- Keeps a pivot nut from working loose on pruning shears that open and close thousands of times a day.
- The nut is M8 × 1, hexagonal, 13 mm across flats and 4 mm high. It sits on a flat steel face.
- The nut's final angle is set by its tightening, so it can be anything. The part must fit without moving the nut.
- One M4 screw with a 7.6 mm head is available. Its tapped hole is 11.6 mm from the nut's axis, in the same flat face.
- On the side away from that screw, a sliding button comes within 13 mm of the nut's axis.
- Users take the part off to service the pivot, with a hexagon key only.
- Exposed to rain and sap; 40,000 a year, at a very low cost.

Any nut angle, one fixed screw: that is the whole problem. A twelve-point hole, 13.2 mm across flats, accepts the nut every 30°. The screw's slot lets the plate turn 7.5° each way, which covers half of each 30° step. I place the slot 7.5° off the star's points, so turning the plate over covers the other half. One plain part then fits every nut.

Low-carbon sheet DC01, 1.5 mm thick, is enough, since the plate only resists loosening. It is punched and blanked in a progressive die, tumbled and blackened.

The ring's radius is 10.2 mm, which clears the button by nearly 3 mm. An ear on the screw's side carries the slot, 4.3 mm wide for M4. At least 1.8 mm of metal remains between slot and star, more than the sheet's thickness, so the punches don't tear it. The rim outside the slot sets the ear's size by the same rule: an ear 0.3 mm smaller would leave a rim of 1.27 mm, 0.23 mm less than the sheet, which may bulge or tear. This ear leaves 1.53 mm. The star's corners are rounded for the punch's sake.

CAD program (FreeCAD, mm):

```python
"""Lock plate."""

import math
import FreeCAD as App
import Part
from FreeCAD import Vector


def polar(radius, angle, aside=0, about=(0, 0)):
    """The point at radius along a ray, and aside to the left of it."""
    c, s = math.cos(math.radians(angle)), math.sin(math.radians(angle))
    return about[0] + radius * c - aside * s, about[1] + radius * s + aside * c


PIVOT_NUT_TURN = 3.5
PLATE_R, PLATE_T, STAR_AF = 10.2, 1.5, 13.2
EAR_ANGLE, EAR_SPAN, EAR_R, EAR_SIDE, EAR_SLOT_W, EAR_SLOT_SPAN = 150, 69, 16, 11.3, 4.3, 7.5
PLATE_SCREW_R = 11.6
PLATE_SCREW_ANGLE = PIVOT_NUT_TURN + 4.75 * 30
EAR_SLOT = [polar(PLATE_SCREW_R, PLATE_SCREW_ANGLE + way * EAR_SLOT_SPAN) for way in (-1, 1)]
EAR = [(*polar(PLATE_R, EAR_ANGLE - EAR_SPAN), 0), (*polar(PLATE_R, EAR_ANGLE - EAR_SPAN, EAR_SIDE), 3), (*polar(EAR_R, EAR_ANGLE), 12),
       (*polar(PLATE_R, EAR_ANGLE + EAR_SPAN, -EAR_SIDE), 3), (*polar(PLATE_R, EAR_ANGLE + EAR_SPAN), 0)]
STAR = [polar(STAR_AF / 2 / math.cos(math.radians(15 if a % 30 else 30)), PIVOT_NUT_TURN + a) for a in range(0, 360, 15)]

# the round plate and its ear, in one outline
ear = [Vector(x, y, 0) for x, y, radius in EAR]
rim = Part.Arc(ear[-1], Vector(*polar(PLATE_R, EAR_ANGLE + 180), 0), ear[0]).toShape()
outline = Part.Wire(Part.makePolygon(ear).Edges + [rim])
plate = Part.Face(outline).extrude(Vector(0, 0, PLATE_T))
for x, y, radius in EAR[1:-1]:
    corner = Vector(x, y, PLATE_T / 2)
    edge = min(plate.Edges, key=lambda e: e.CenterOfMass.distanceToPoint(corner))
    plate = plate.makeFillet(radius, [edge])

star = Part.Face(Part.makePolygon([Vector(x, y, 0) for x, y in STAR + STAR[:1]])).extrude(Vector(0, 0, PLATE_T))
star = star.makeFillet(0.75, [e for e in star.Edges if e.BoundBox.ZLength > PLATE_T / 2])

start, end = EAR_SLOT
a, b, c, d, e, f = [
    Vector(*polar(EAR_SLOT_W / 2, PLATE_SCREW_ANGLE + turn, about=centre), 0)
    for centre, turn in ((start, 180), (start, -90), (start, 0), (end, 0), (end, 90), (end, 180))
]
slot = Part.Face(Part.Wire([
    Part.Arc(a, b, c).toShape(),
    Part.LineSegment(c, d).toShape(),
    Part.Arc(d, e, f).toShape(),
    Part.LineSegment(f, a).toShape(),
])).extrude(Vector(0, 0, PLATE_T))

result = plate.cut(star).cut(slot)
Part.show(result)
```
